Clippings must be kept out of the ring gear inside a mower's drive wheel. Your part closes the gap between the fixed side plate and the turning wheel.

Heights are from the plate's outer face, radii from the wheel axis. The wheel's skirt has an inner radius of 102 mm and starts at 9 mm; the gear's face is at 12.5 mm. The wheel hub starts at 5 mm. The axle's 10 mm thread enters the plate at the centre, under a 3.6 mm thick collar. The reel shaft comes through at 75 mm radius inside a 19.8 mm sleeve, with a 30 mm flange from 5.1 mm. An M8 bolt enters the plate at 31 mm radius, 150 degrees round from the reel shaft, and mirrored on the other side of the machine. At the same radius, 150 degrees round the other way, the plate's edge passes only 1.1 mm beyond that point. Rivet and screw heads, up to 2.4 mm high, lie beyond 48 mm radius.

There are two per mower, 60,000 a year.

A shallow dish pressed from 1 mm DC01 does this, powder coated against wet grass. The thickness is set at the centre: with the 3.6 mm collar on top it reaches 4.6 mm, which leaves 0.4 mm to the turning hub.

A flat boss of 42 mm radius lies on the plate, where the axle's collar and the M8 bolt clamp it. No other fixings are needed. Outside the boss the sheet steps up by 3 mm to clear the 2.4 mm heads.

The rim has a 101 mm radius and stands 10.5 mm high. It reaches 1.5 mm into the skirt with 1 mm of running clearance, and stops 2 mm short of the gear. The shaft hole is 22 mm, covered by the sleeve's flange. The M8 bolt's 9 mm hole is pierced on one side of the centre line only, so the same dish becomes 30,000 left covers and 30,000 right ones. With the hole on both sides one pressing would fit left and right, but the spare hole would stick out 3.4 mm past the plate's edge and leave an opening 8.7 mm long into the wheel. The program draws the right cover, and the left one with HAND at -1.

The model, in CadQuery:

```python
"""Wheel cover."""

from math import cos, radians, sin
import cadquery as cq


def polar(r, angle):
    return cq.Vector(r * cos(radians(angle)), r * sin(radians(angle)))


MODULE = 2.5
RING_TEETH = 75
PINION_TEETH = 15
COVER_R, COVER_T, COVER_STEP, COVER_BOSS, COVER_H = 101, 1, 3, 42, 10.5
CENTRES, REEL_ANGLE = MODULE * (RING_TEETH - PINION_TEETH) / 2, -15
TIE_HOLE = 8.5
TIE_ANGLE = 135
FRONT_TIE = polar(31, TIE_ANGLE)
HAND = 1  # 1 for the right cover, -1 for the left: a spare M8 hole would overhang the plate's edge


def turned(points, radii):
    """A solid of revolution about z from (radius, z) corners."""
    return cq.Workplane("XZ").placeSketch(outline(points, radii)).revolve(360, (0, 0, 0), (0, 1, 0))


def outline(points, radii):
    """A face inside the corners, each rounded by its radius."""
    face = cq.Sketch().polygon([*points, points[0]])
    for (x, y), r in zip(points, radii):
        if r:
            face = face.reset().vertices(cq.selectors.NearestToPointSelector((x, y, 0))).fillet(r)
    return face.reset()


def cover_form(inset):
    """What lies above the wheel cover's underside (inset 0) or its top face (inset COVER_T)."""
    lap = inset * 0.25
    return turned([(0, inset), (COVER_BOSS - lap, inset), (COVER_BOSS + 6 - lap, COVER_STEP + inset), (COVER_R - inset, COVER_STEP + inset),
                   (COVER_R - inset, COVER_H), (0, COVER_H)], [0, 4 - inset, 3 + inset, 5 - inset, 0, 0])


COVER_HOLES = [(cq.Vector(0, 0), 10.5), (cq.Vector(CENTRES, 0), 22), (polar(FRONT_TIE.Length, HAND * (TIE_ANGLE - REEL_ANGLE)), TIE_HOLE + 0.5)]

cover = cover_form(0).cut(cover_form(COVER_T))
for at, d in COVER_HOLES:
    cover = cover.cut(cq.Workplane("XY", origin=(at.x, at.y, -1)).circle(d / 2).extrude(COVER_H + 2))

result = cover
```
